The belt that sets a gripper's width is tensioned by moving its idler, and this part carries the idler. Datum: the idler's axis and the part's upper face; +x points along the belt to the drive.

- The axle has a 15 pilot, 9 long, and a screw from below.
- A fixed post with an M8 thread ends on the upper face at x 50, y 0. The part slides under it and is clamped there; allow 6 mm each way.
- At x −55 to −40 the part passes a fixed guide, open below, from y −28.4 to −2.6.
- Beyond the guide a jack block stands on top: M12 bolt at (−92, −17), 6 dowel at (−74, −11). Its screw pulls the part outward along y −34, 10 above the upper face.

The belt pulls with 1300 N. A belt clamp comes from the drive's side as near as x 43, at y below −21. Carriages pass 26 below the upper face. Dusty. 60 a year.

A flat part with a few accurate holes: laser-cut 10 mm 6061-T6, then slot and holes milled in one set-up so that they agree. With 10 of the 26 mm used, a washer and an M8 head still fit above the carriages.

The neck is 25 wide and runs in the 25.8 guide, which keeps the plate straight while it is tensioned. The jack pulls 18.5 beside the neck's middle: 1300 N × 18.5 mm = 24 N m, or 23 MPa. It also pulls 15 above the neck's middle: 19.5 N m, or 47 MPa. With 5 MPa of plain tension that makes 75.

Towards the post the plate narrows to a tongue from y −15 to 15, which lets the belt clamp pass. Its slot is 22 × 9, so an M8 screw has 7 mm each way.

The axle's seat is a 15 bore with a lead-in. The jack's bolt hole is 13, and its dowel is pressed into the plate.

CAD program (CadQuery, mm):

```python
"""Idler plate. The idler's axis stands at x -330, y 0, so x here is the brief's less 330; the lower face lies on z = 0 and the upper face, the brief's datum, on z = 10."""

import cadquery as cq

CLEAR = {4: 4.5, 5: 5.5, 6: 6.6, 8: 9, 10: 11, 12: 13}
LEAD = 0.5
TIGHT = 0.02
DOWEL = 6
THIN = 10
PULLEY_X = 330
IDLER_BEARING = (15, 32, 9)
SLIDE_NECK = (-28, -3)
SLIDE = [(-440, -52, 14), (-392, -52, 3), (-392, SLIDE_NECK[0], 2), (-305, SLIDE_NECK[0], 10), (-290, -15, 10), (-258, -15, 4), (-258, 15, 4), (-300, 15, 10),
         (-330, 24, 20), (-362, SLIDE_NECK[1], 10), (-440, SLIDE_NECK[1], 14)]
IDLER_POST_X = -280
SLOT_L = 22
JACK_BOLT = (-422, -17)
JACK_DOWEL = (-404, -11)


def outline(corners, thickness):
    """A plate on a polygon of (x, y, corner radius)."""
    body = cq.Workplane("XY").polyline([c[:2] for c in corners]).close().extrude(thickness)
    for x, y, radius in corners:
        if radius:
            corner = cq.selectors.NearestToPointSelector((x, y, thickness / 2))
            body = body.edges("|Z").edges(corner).fillet(radius)
    return body


plate = (
    outline(SLIDE, THIN)
    .faces(">Z")
    .workplane(origin=(0, 0, THIN))
    .pushPoints([(IDLER_POST_X, 0)])
    .slot2D(SLOT_L, CLEAR[8])
    .cutThruAll()
    # A bored seat with its lead-in.
    .pushPoints([(-PULLEY_X, 0)])
    .cskHole(IDLER_BEARING[0], IDLER_BEARING[0] + 2 * LEAD, 90)
    .pushPoints([JACK_BOLT])
    .hole(CLEAR[12])
    .pushPoints([JACK_DOWEL])
    .hole(DOWEL - TIGHT)
)

result = plate
```
